Two ultrasonic sensors look out through the rear skirt of a delivery robot. Each needs a bracket that hangs it from the deck.

Take the robot's vertical axis and the floor as datum, with x pointing outward through the sensor; sizes in mm. The deck's underside is at z 235 and has two M4 threads at x 218, y ±14. The sensor's body is 44 wide, 18 high and 8 thick, centred at z 214. Its back has two M3 threads, 5 deep, at y ±14. Its transducers end 17 in front of that back and should finish at x 248.5, flush with the skirt. A plug enters one end of the body, so keep both ends free. A door sinks past at radius 193; stay outside radius 200.

The sensor weighs 12 g, so aim matters more than strength. Dry indoor use. The order is 4,000 a year.

The sensor hangs below a flat deck and looks sideways, which takes one right-angle bend. I cut the bracket from 2 mm galvanised sheet: at 12 g of load it is far stronger than needed, and the zinc is already on it.

The upright leg's outer face stands at x 231.5, so the 17 mm transducers finish at 248.5. It ends at z 207, 7 mm below the screw line, and the sensor's body covers its lower edge.

The top leg lies against the deck and reaches in to x 211.5, well outside the 200 mm limit. Its 4.5 mm holes lie far enough from the bend for the screw heads to sit flat.

The bracket is 42 mm wide, 2 mm less than the sensor, so the plug's end stays free. Clearance holes of 3.4 and 4.5 mm leave a little room to line up the transducers before tightening. This takes a gauge in the skirt's place, because the skirt goes on later and hides the screws.

CAD program (OpenSCAD, mm):

```openscad
// Rear sonar bracket.

$fn = 96;

RING_Z = 241;
REAR_SONAR_Z = 214;
CLEAR_3 = 3.4;
CLEAR_4 = 4.5;
SHEET = 2;  // all small brackets
DECK_T = 6;
DECK_Z = RING_Z - DECK_T;
SONAR_BRACKET_R = 231.5;
SONAR_FOOT_R = 218;
SONAR_PAIR_PITCH = 28;
SIDES = [-1, 1];
eps = 0.01;

function arc(centre, r, from, to, steps = $fn / 4) =
    [for (i = [0:steps])
        let (a = from + (to - from) * i / steps)
        centre + r * [cos(a), sin(a)]];

// Sheet with one square bend, its outer faces meeting at `corner`, inside radius t.
module folded(corner, flange, web, width, t = SHEET) {
    centre = corner - [2 * t, 2 * t];
    rotate([90, 0, 0])
        linear_extrude(width, center = true)
            polygon(concat(
                [corner - [flange, 0]],
                arc(centre, 2 * t, 90, 0),
                [corner - [0, web], corner - [t, web]],
                arc(centre, t, 0, 90),
                [corner - [flange, t]]
            ));
}

difference() {
    folded([SONAR_BRACKET_R, DECK_Z], 20, DECK_Z - REAR_SONAR_Z + 7, 42);

    for (k = SIDES) {
        // sonar holes through the web
        translate([SONAR_BRACKET_R - SHEET - eps, k * SONAR_PAIR_PITCH / 2, REAR_SONAR_Z])
            rotate([0, 90, 0])
                cylinder(d = CLEAR_3, h = SHEET + 2 * eps);

        // foot holes through the flange
        translate([SONAR_FOOT_R, k * SONAR_PAIR_PITCH / 2, DECK_Z - SHEET - eps])
            cylinder(d = CLEAR_4, h = SHEET + 2 * eps);
    }
}
```
